- One of three gears that roll between a motor-driven pinion and a fixed ring, in the first stage of a gearbox.
- Pinion: 18 teeth, module 0.6, 20°. Ring: 72 teeth. The gear's axis is 13.5 mm from the pinion's.
- It turns on a hardened, ground 5 mm pin that stands out of a carrier disc. What runs between pin and gear is open.
- Between the carrier and a hard retaining disc there are 9.8 mm, for the gear and any washers.
- Speed on the pin: 1,600 rpm, continuous, in grease, both directions.
- Worst load: 185 N on the pin, 93 N at each tooth contact.
- Play at each mesh no more than 0.04 mm.
- Three per gearbox, 9,000 a year.

Ring and pinion leave (72 - 18) / 2 = 27 teeth, 17.4 mm over the tips. Three such gears stand 6 mm apart on their orbit.

At 1,600 rpm all day, a needle cage suits the 5 mm pin best. The gear's own bore, 8.01 mm, serves as the outer race, which saves a bearing ring and leaves 3.3 mm of steel under the tooth roots. Both bore and flanks then have to be hard. The gear is turned and hobbed from 16MnCr5, case-hardened, and ground in the bore.

The width is 8 mm. Two 0.8 mm thrust washers and 0.2 mm of end play fill the rest of the gap. At 93 N the contact with the pinion reaches about 635 MPa, well within a hardened flank. Each tooth is thinned by 0.013 mm; with a pinion cut the same way, that makes 0.026 mm of play at the mesh.

CAD program (CadQuery, mm):

```python
"""Input planet."""

import math
import cadquery as cq

EDGE = 0.2  # broken edge
MODULE = 0.6
PRESSURE_ANGLE = 20
THINNING = 0.013  # off each tooth, for play at the mesh
INPUT_PLANET_TEETH = 27
INPUT_W = 8
INPUT_BORE = 8
NEEDLE_PLAY = 0.01  # of a planet on its needles (G6)


def polar(radius, angle):
    return radius * math.cos(math.radians(angle)), radius * math.sin(math.radians(angle))


def tip_diameter(teeth):
    return MODULE * (teeth + 2)


def half_tooth(teeth, radius, thinning):
    """Half the angle that an involute tooth takes up at this radius."""
    alpha = math.radians(PRESSURE_ANGLE)
    roll = math.acos(min(1, MODULE * teeth / 2 * math.cos(alpha) / radius))
    thickness = math.pi * MODULE / 2 - thinning
    return math.degrees(thickness / (MODULE * teeth) + math.tan(alpha) - alpha - math.tan(roll) + roll)


def toothed(teeth, tip, thinning=THINNING):
    """An involute outline with a tooth on +X and fully rounded roots."""
    root, tip = MODULE * (teeth - 2.5) / 2, tip / 2
    foot = max(root, MODULE * teeth / 2 * math.cos(math.radians(PRESSURE_ANGLE)))
    middle = (foot + tip) / 2
    at_foot, at_middle, at_tip = [half_tooth(teeth, r, thinning) for r in (foot, middle, tip)]
    step = 360 / teeth
    outline = cq.Workplane("XY").moveTo(*polar(foot, -at_foot))
    for k in range(teeth):
        a = k * step
        outline = (
            outline.threePointArc(polar(middle, a - at_middle), polar(tip, a - at_tip))
            .threePointArc(polar(tip, a), polar(tip, a + at_tip))
            .threePointArc(polar(middle, a + at_middle), polar(foot, a + at_foot))
            .threePointArc(polar(root, a + step / 2), polar(foot, a + step - at_foot))
        )
    return outline.close()


def planet_blank(teeth, width, bore):
    return (
        cq.Workplane("XY")
        .circle(tip_diameter(teeth) / 2)
        .circle((bore + NEEDLE_PLAY) / 2)
        .extrude(width)
        .edges("%CIRCLE")
        .edges(cq.selectors.RadiusNthSelector(-1))
        .chamfer(EDGE)
        .edges("%CIRCLE")
        .edges(cq.selectors.RadiusNthSelector(0))
        .chamfer(0.3)
    )


teeth = INPUT_PLANET_TEETH
width = INPUT_W
bore = INPUT_BORE

result = planet_blank(teeth, width, bore).intersect(
    toothed(teeth, tip=tip_diameter(teeth) + EDGE).extrude(width)
)
```
